Two hollow reducer shafts in a robot's link, one pointing up and one down, must turn together at 1:1 through a round-tooth belt of 5 mm pitch, 9 mm wide; each needs one of these pulleys, 400 a year in all. From the reducer's output face, the 35 mm shaft extends 27 mm and the belt's middle lies at 22 mm. The link's wall round the shaft has a 48 mm hole and ends at 9 mm, and on it stand twelve screw heads, 7 mm across on a 57 mm circle, up to 13 mm. The shaft may be given shallow flats. Peak torque is 1.6 N m at up to 2,000 rpm, and the belt must go on after the pulleys are fixed.

The 35 mm shaft decides the size. With 33 teeth, about 6 mm of metal remains between the grooves and the bore, and the flange stays 3 mm above the screw heads.

A hub 46 mm across reaches down inside the ring of heads. It holds two M4 set screws at right angles, 12 mm above the output face, where a key can pass between two heads. They bear on flats of the shaft, 17 mm from its axis, so at 1.6 N m they see only 1.6 / 0.017 = 94 N.

The only flange is on the hub side, and the belt slides over the free end. As the two shafts point opposite ways, the two flanges hold the belt from both sides.

I turn it from 7075, mill the grooves and hard anodise it against wear. The bore is 35.03 mm, so it slides on without visible play. With only 0.015 mm a side, a sharp edge would catch on the shaft, so the bore has a 0.5 mm lead-in at the hub end, where the shaft enters.

CAD program (FreeCAD, mm):

```python
"""Through pulley. One at each end of the elbow belt, its hub toward the reducer's output.
z = 0 is the flange's face on the hub side, 16 mm from the output face; z points away from the reducer."""

import FreeCAD as App
import Part
from FreeCAD import Vector
from math import pi, sqrt

LEAD_IN = 0.5
SLIP = 0.03  # play of the pulley on its shaft; the bore is masked from the coat
BELT_PITCH, BELT_LAND, BELT_TOOTH, TOOTH_R = 5, 0.57, 2.06, 1.49  # HTD 5M
GROOVE_R = 1.56
GROOVE_TIP = 0.48
PULLEY_HUB = 8
RING_H = 11
RING_FLANGE = 1
THROUGH_HUB = 46
X, Y, Z = Vector(1, 0, 0), Vector(0, 1, 0), Vector(0, 0, 1)


def pitch_radius(teeth):
    return teeth * BELT_PITCH / (2 * pi)


SIZE_25_SHAFT = 35
ELBOW_BELT_DRIVER = 33


def disc(d, z):
    return Part.makeCylinder(d / 2, max(z) - min(z), Vector(0, 0, min(z)))


def bore(d, mouth, end):
    """An upright seat with a lead-in at its mouth, the lower end."""
    r = d / 2
    profile = Part.makePolygon([
        Vector(0, 0, mouth),
        Vector(r + LEAD_IN, 0, mouth),
        Vector(r, 0, mouth + LEAD_IN),
        Vector(r, 0, end),
        Vector(0, 0, end),
        Vector(0, 0, mouth),
    ])
    return Part.Face(profile).revolve(Vector(0, 0, 0), Z, 360)


def groove_centre(count):
    return pitch_radius(count) - BELT_LAND - BELT_TOOTH + TOOTH_R


def teeth(count, z, groove=GROOVE_R):
    """The toothed rim of a pulley, with a groove on +x."""
    tip = pitch_radius(count) - BELT_LAND
    middle = groove_centre(count)

    # Centre of the rounding between the groove and the tip circle
    inner, reach = tip - GROOVE_TIP, groove + GROOVE_TIP
    x = (inner**2 + middle**2 - reach**2) / (2 * middle)
    centre = Vector(x, sqrt(inner**2 - x**2), 0)

    to_tip = centre * (GROOVE_TIP / inner)
    to_groove = (Vector(middle, 0, 0) - centre) * (GROOVE_TIP / reach)
    rounding = [
        centre + to_groove,
        centre + (to_groove + to_tip).normalize() * GROOVE_TIP,
        centre + to_tip,
    ]
    opposite = [Vector(p.x, -p.y, 0) for p in reversed(rounding)]

    # One groove and the land after it, as arcs that share their end points
    points = [
        *opposite,
        Vector(middle - groove, 0, 0),
        *rounding,
        App.Rotation(Z, 180 / count).multVec(Vector(tip, 0, 0)),
        App.Rotation(Z, 360 / count).multVec(opposite[0]),
    ]
    edges = []
    for i in range(count):
        turn = App.Rotation(Z, i * 360 / count)
        turned = [turn.multVec(p) for p in points]
        for k in (0, 2, 4, 6):
            edges.append(Part.Arc(*turned[k:k + 3]).toShape())

    rim = Part.Face(Part.Wire(edges))
    rim.translate(Vector(0, 0, min(z)))
    return rim.extrude(Vector(0, 0, max(z) - min(z)))


def set_screw_holes(z, reach):
    return [Part.makeCylinder(2, reach, Vector(0, 0, z), way) for way in (Y, -X)]


def ring_pulley(count, groove=GROOVE_R):
    """Flanged on its face at z = 0; the two pulleys of a belt are flanged on opposite sides"""
    flange = disc(round(2 * pitch_radius(count)) + 2, (0, RING_FLANGE))
    return flange.fuse(teeth(count, (RING_FLANGE, RING_H), groove))


pulley = disc(THROUGH_HUB, (-PULLEY_HUB, 0))
pulley = pulley.fuse(ring_pulley(ELBOW_BELT_DRIVER)).removeSplitter()
pulley = pulley.cut(bore(SIZE_25_SHAFT + SLIP, -PULLEY_HUB, RING_H))  # the shaft enters at the hub
for hole in set_screw_holes(-PULLEY_HUB / 2, SIZE_25_SHAFT):
    pulley = pulley.cut(hole)

result = pulley
Part.show(result)
```
